- Keeps the two ball bearings of a drone motor apart on their shaft.
- Datum: the lower bearing's upper face; the upper bearing starts 13 mm above it.
- Bearings: 6901, bore 12 mm, inner rings 15.8 mm across. The outer rings and seals stand still.
- Shaft: 12.005 mm, turning at up to 4,400 rpm; this part turns with it.
- Around it is the motor base's fixed bore, 21 mm.
- Bearings and spacer go in first. The shaft is then pressed down through them from above, blind, and the upper inner ring must not be pushed out of its bearing.
- Sealed space, dry.
- 1,800 pieces a year.

The hard moment is assembly. The press pushes the upper inner ring down, and this spacer passes that force to the lower inner ring instead of through the upper bearing's balls. So it is a solid sleeve, 13 mm long, with its ends faced square. The lower inner ring must itself stand on a hollow press support, 12.5 mm inside and 15.5 mm outside, that lets the shaft through; without it the lower bearing's balls take the whole force.

Each end is 15.5 mm across for 2.5 mm of length, just under the ring's 15.8 mm, so it touches nothing that stands still.

A plain sleeve that thin could lie up to 2.75 mm off centre in the 21 mm bore, and the shaft would jam on it. The middle therefore swells to 20.4 mm, which keeps it within 0.3 mm. A 0.5 mm lead-in at the top catches the shaft from there. Once the shaft is through, the 12.1 mm bore centres the spacer and the belly runs clear.

It is turned from 6061-T6 bar and left bare, since the space is dry.

The model, in CadQuery:

```python
"""Bearing spacer. It backs the upper inner ring while the shaft is pressed through."""

import cadquery as cq

LEAD_IN = 0.5
BEARING_W = 6
STATOR_Z = 7
STATOR_H = 18
STATOR_TOP = STATOR_Z + STATOR_H
SPACER_BORE, SPACER_END, SPACER_D = 12.1, 15.5, 20.4  # its belly centres it in the base until the shaft is in

SPACER_L = STATOR_TOP - 2 * BEARING_W
SPACER_HALF = [(SPACER_END / 2, 0), (SPACER_END / 2, 2.5), (SPACER_D / 2, 5)]

spacer = (
    cq.Workplane("XZ")
    .polyline([(0, 0), *SPACER_HALF, *[(r, SPACER_L - z) for r, z in reversed(SPACER_HALF)], (0, SPACER_L)])
    .close()
    .revolve(360, (0, 0, 0), (0, 1, 0))
    .faces(">Z")
    .workplane()
    .hole(SPACER_BORE)
    .faces(">Z")
    .edges(cq.selectors.RadiusNthSelector(0))
    .chamfer(LEAD_IN)
)

result = spacer
```
